- Swings ±130° between a robot's fork cheeks (J5) and carries the tool drive (J6).
- Datum: where the two axes cross. Two Ø31.4 mitre gears mesh there, in grease.
- J5 side: reducer output Ø76 with its face at −28, eight M5 threads and two Ø6 dowel holes on a 63 circle. Its Ø88 housing surrounds that from −32 back to −51, where a fixed flange starts. A screw on its axis must stay reachable through the body.
- Opposite side: bearing 60 × 78 × 10 from +38 to +48, then a lip seal 60 × 80 × 8. Cheek at +60.5.
- Tool side: J6 reducer's face at 88, flange Ø107, eight M4 on a 97 circle, a Ø67 hub 9 long behind it; bearing Ø32 from 38 to 47.
- The nose passes a Ø113 way in the fork.
- Load: 35 kg at 283 mm; J5 peak 178 N m. IP65.
- 800 a year.

Weight here burdens every axis behind it, so the body is A356, sand cast. Three cored rooms take out the metal: round the J5 reducer, round the mitre gears, and behind the J6 reducer.

The main barrel is Ø108, from −50 to +58, which leaves 1 mm to the fixed flange and 2.5 mm to the far cheek. A Ø92 pocket lets the reducer's Ø88 housing disappear inside, with an 8 mm wall round it. The nose widens to Ø110 under the Ø107 flange and still passes the fork.

The M5 screws go in from the gears' room and grip 5 mm of wall. Two Ø6 dowels carry the torque: 178/(2 × 0.0315) = 2.8 kN each, or 67 MPa on 6 × 7 mm of alloy, well under the heat-treated metal's 165. A Ø20 hole between them reaches the reducer's central screw, and is capped later.

The 78 mm bearing's seat is 0.02 mm tight, which keeps its outer ring from creeping only while the body is cool. The alloy outgrows the steel ring by 78 × 9.5 × 10⁻⁶ = 0.00074 mm per °C, so the grip is gone some 27 °C above the temperature at fitting: the ring must be set in retaining compound as well. Two M14 ports fill and vent the grease.

The part in FreeCAD (millimetres):

```python
"""Wrist body."""

import math
import FreeCAD as App
import Part
from FreeCAD import Vector

X, Y, Z = Vector(1, 0, 0), Vector(0, 1, 0), Vector(0, 0, 1)
STOCK = 3  # on cast faces that are machined
LEAD = 0.8  # lead-in of seats
SEAT_PRESS = 0.02
PITCH = {3: 0.5, 4: 0.7, 5: 0.8, 6: 1, 8: 1.25, 10: 1.5, 12: 1.75}
CLEAR = {3: 3.4, 4: 4.5, 5: 5.5, 6: 6.6, 8: 9, 10: 11, 12: 13.5}
ZERO_HOLE = (4, 6)  # each axis has one in both its links, side by side at its zero, for a two-pin gauge


def facing(way, x=0, y=0, z=0):
    """The plane through x, y, z that looks along way."""
    x_dir = Y if abs(way.x) > 0.9 else X
    return App.Placement(Vector(x, y, z), App.Rotation(x_dir, way.cross(x_dir), way, "ZXY"))


def at(plane, point, z=0):
    return plane * App.Placement(Vector(*point, z), App.Rotation())


def ring(pcd, count, first=None):
    first = 180 / count if first is None else first
    return [polar(pcd / 2, first + k * 360 / count) for k in range(count)]


def polar(r, degrees):
    return r * math.cos(math.radians(degrees)), r * math.sin(math.radians(degrees))


def turned(profile, plane, rounds=()):
    """A profile of (r, z), turned about the plane's z; rounds: (corner's number, radius)."""
    points = [Vector(r, 0, z) for r, z in profile]
    radii = dict(rounds)
    edges = []
    start = points[0]
    for k in range(1, len(points) + 1):
        corner = points[k % len(points)]
        if k in radii:
            radius = radii[k]
            back = (points[k - 1] - corner).normalize()
            ahead = (points[k + 1] - corner).normalize()
            half = back.getAngle(ahead) / 2
            first = corner + back * (radius / math.tan(half))
            middle = corner + (back + ahead).normalize() * (radius / math.sin(half) - radius)
            last = corner + ahead * (radius / math.tan(half))
            edges.append(Part.LineSegment(start, first).toShape())
            edges.append(Part.Arc(first, middle, last).toShape())
            start = last
        else:
            edges.append(Part.LineSegment(start, corner).toShape())
            start = corner
    piece = Part.Face(Part.Wire(edges)).revolve(Vector(0, 0, 0), Z, 360)
    return piece.transformed(plane.toMatrix())


def rod(d, start, end):
    """A cylinder about the Y axis."""
    return Part.makeCylinder(d / 2, end - start, Vector(0, start, 0), Y)


def seat(plane, d, top, floor, fit=False):
    """A machined round face or bore, from top down to floor in its plane."""
    r = d / 2
    mouth = [(r, top - LEAD), (r + LEAD, top)] if fit else [(r, top)]
    return turned([(0, floor), (r, floor), *mouth, (0, top)], plane)


def holes(plane, points, kind, d, depth, pitch=0):
    """kind: drill, ream, sink (flat bottom), cone (ends in the drill's point) or tap (d and depth are the thread's)."""
    if kind == "tap":
        lead = pitch or PITCH[d]
        core = round(d - lead + 0.001, 1)
        core_depth = depth + 2.5 * lead
        end = [(core / 2, -depth), (core / 2, -core_depth), (0, -core_depth)]
    elif kind == "cone":
        end = [(0, -(depth + 0.3 * d))]
    else:
        end = [(0, -depth)]
    profile = [(0, 0), (d / 2, 0), (d / 2, -depth), *end]
    return [turned(profile, at(plane, p)) for p in points]


def faced(plane, d):
    return seat(plane, d, STOCK + 1, 0)


def zero_hole(plane):
    return holes(at(plane, (0, 0), 1), [(0, 0)], "ream", ZERO_HOLE[0], ZERO_HOLE[1] + 1)


WAVE_OUTPUT = (76, 34)
WAVE_RECESS = (67, 3)
WAVE_CASE = (4, 97, 8, 0)  # thread, pitch circle, count, first angle
WAVE_OUT = (5, 63, 8)
BODY_CAP = (20, 4)
J5_OUT_DOWELS = ring(WAVE_OUT[1], 2, 0)
SHORT_DOWEL = (6, 14, 7)
BEARING_6002 = (15, 32, 9)
BEARING_J5 = (60, 78, 10)
SEAL_J5 = (60, 80, 8)
MITRE_BACK = 38
GREASE_PLUG, GREASE_WAY = (14, 10, 1.5), 6  # DIN 906: thread, length, pitch; the way drilled behind it


def grease_port(plane, deep):
    d, length, pitch = GREASE_PLUG
    return [*holes(plane, [(0, 0)], "cone", GREASE_WAY, deep),
            *holes(plane, [(0, 0)], "tap", d, length + 3, pitch)]


CHEEK_IN = 62
BODY_R, BODY_NEAR, BODY_FAR, BODY_WALL = 54, -50, 58, 11
NOSE_R, NOSE_COLLAR, NOSE_GROOVE, J6_FACE = 49, (55, 66), 81, -88
BODY_ROOM, BODY_POCKET, BODY_GRIP = 72, 92, 5
J5_OUT = WAVE_OUTPUT[1] - CHEEK_IN
J6 = facing(-X, J6_FACE)
HUB_LENGTH = 9
J6_BEARING_AT = MITRE_BACK + BEARING_6002[2]

BODY_NEAR_CUTS = [
    # near face
    faced(facing(-Y, y=BODY_NEAR), 2 * BODY_R + 4),
    # room round the J5 reducer
    seat(facing(-Y, y=J5_OUT), BODY_POCKET, J5_OUT - BODY_NEAR, STOCK),
    # J5 output seat
    seat(facing(-Y, y=J5_OUT), WAVE_OUTPUT[0], STOCK, 0, fit=True),
    # output screws
    *holes(facing(-Y, y=J5_OUT), ring(*WAVE_OUT[1:]), "drill", CLEAR[WAVE_OUT[0]], 7),
    # output dowels
    *holes(facing(-Y, y=J5_OUT), J5_OUT_DOWELS, "ream", SHORT_DOWEL[0], SHORT_DOWEL[1] / 2),
    # way to the generator's screw
    *holes(facing(-Y, y=J5_OUT), [(0, 0)], "ream", BODY_CAP[0], BODY_WALL + 2),
]
BODY_FAR_CUTS = [
    # far face
    faced(facing(Y, y=BODY_FAR), 2 * BODY_R + 4),
    # seal seat
    seat(facing(Y, y=BODY_FAR), SEAL_J5[1], 0, -SEAL_J5[2] - 2, fit=True),
    # bearing seat
    seat(facing(Y, y=BODY_FAR), BEARING_J5[1] - SEAT_PRESS, -SEAL_J5[2] - 2, MITRE_BACK - BODY_FAR, fit=True),
    # heads of the output screws
    *holes(facing(Y, y=MITRE_BACK), ring(*WAVE_OUT[1:]), "sink", 11, MITRE_BACK - J5_OUT - BODY_GRIP),
]
BODY_NOSE_CUTS = [
    # J6 reducer face
    faced(J6, 2 * NOSE_COLLAR[0] + 4),
    # input hub seat
    seat(J6, WAVE_RECESS[0], 0, -HUB_LENGTH - 1, fit=True),
    # bearing seat
    seat(J6, BEARING_6002[1], J6_FACE + J6_BEARING_AT + 2, J6_FACE + 30, fit=True),
    # reducer screws
    *holes(J6, ring(*WAVE_CASE[1:]), "tap", WAVE_CASE[0], 11),
]
BODY_PORTS = [facing(X, BODY_R), facing(Z, 0, 20, BODY_R)]  # one to fill the mitre gears' room and one to vent it
BODY_JIG = [
    *(hole for port in BODY_PORTS for hole in grease_port(port, 22)),
    *zero_hole(facing(Z, 0, 52, BODY_R)),
    *zero_hole(facing(Y, -NOSE_COLLAR[1] - 4, NOSE_COLLAR[0])),
]


def body_rooms():
    """The wrist body's three cored rooms: round the J5 reducer, round the mitre gears, and behind the J6 reducer."""
    return [rod(BODY_POCKET - 2 * STOCK, BODY_NEAR - STOCK - 1, J5_OUT - 2 * STOCK),
            rod(BODY_ROOM, J5_OUT + BODY_WALL, BODY_FAR + STOCK + 1),
            turned([(0, STOCK + 1), (30, STOCK + 1), (30, -20), (22, J6_FACE + J6_BEARING_AT + 2),
                    (0, J6_FACE + J6_BEARING_AT + 2)], J6)]


def body_solid():
    barrel = rod(2 * BODY_R, BODY_NEAR - STOCK, BODY_FAR + STOCK)
    r, start = NOSE_COLLAR
    groove = [(r, NOSE_GROOVE - 2), (r - 1.5, NOSE_GROOVE), (r, NOSE_GROOVE + 2)]
    nose = turned([(0, 0), (NOSE_R, 0), (NOSE_R, start - 8), (r, start), *groove,
                   (r, STOCK - J6_FACE), (0, STOCK - J6_FACE)], facing(-X), [(2, 6), (3, 4)])
    return barrel.fuse(nose).removeSplitter()


body = body_solid()
for tool in [*body_rooms(), *BODY_NEAR_CUTS, *BODY_FAR_CUTS, *BODY_NOSE_CUTS, *BODY_JIG]:
    body = body.cut(tool)

result = body.removeSplitter()
Part.show(result)
```
